- Behind a small stage hangs a painted card, 1 mm thick and 305 mm high, glued to the inside of the cabinet's rear door. This part hides the gap between the card's left edge and the mirror on the side wall.
- Datum: the side wall's inner face and the door's inner face.
- The card's edge is 16.5 mm from the wall.
- The mirror, 3 mm thick, lies on the wall and ends 16 mm in front of the door.
- The part is fixed to the door and swings with it. The hinge axis is 470.5 mm from the wall and 11.5 mm behind the door's inner face.
- No load. It is lit from above and should not catch the eye.
- Yearly need: 60.

A plain planed strip does this: beech, sawn to length, lacquered black so that it disappears, and glued to the door.

Its section follows from the gap. At 11 mm wide it starts 0.5 mm beside the card and stops 5 mm short of the wall. At 12 mm deep it leaves 4 mm to the end of the mirror, so little of the gap can be seen from the front.

The 5 mm are there for the swing. The strip's front corner lies 466.1 mm from the hinge axis, and as the door opens it passes 0.6 mm nearer to the wall than when shut. That still leaves 4.4 mm.

It begins at the card's foot and is as long as the card, 305 mm. At 290 mm the top 15 mm of the gap would stay open, and a child who looks up from low down would see the door there. Like the card, it passes a good 3 mm under the roof.

CAD program (CadQuery, mm):

```python
"""Corner strip, centred on the origin: x away from the wall, y toward the door, z up.

In place its middle is 10.5 from the wall and 6 in front of the door's inner face.
"""

import math
import cadquery as cq


def sin(degrees):
    return math.sin(math.radians(degrees))


def cos(degrees):
    return math.cos(math.radians(degrees))


REAR = 250
LEAN = 7  # the window leans back, and the top falls square to it
SHELF_TOP = 460
BACK_T = 9
BACK_IN = REAR - BACK_T
WINDOW_Y = -218
OPENING_H = 444
WINDOW_Z = SHELF_TOP + 0.5


def under_roof(y, rise=0):
    """Height at y of the roof's underside, or of a plane that far above it."""
    return WINDOW_Z + (OPENING_H + rise - (y - WINDOW_Y) * sin(LEAN)) / cos(LEAN)


CORNER_STRIP = (11, 12)
BACKDROP_FOOT = 543


def flat_bar(w, h, length):
    return cq.Workplane("XY").box(w, h, length)


BACKDROP_H = round(under_roof(BACK_IN) - 3 - BACKDROP_FOOT)
CORNER_STRIP_H = BACKDROP_H  # hides the gap up to the card's top

result = flat_bar(*CORNER_STRIP, CORNER_STRIP_H)
```
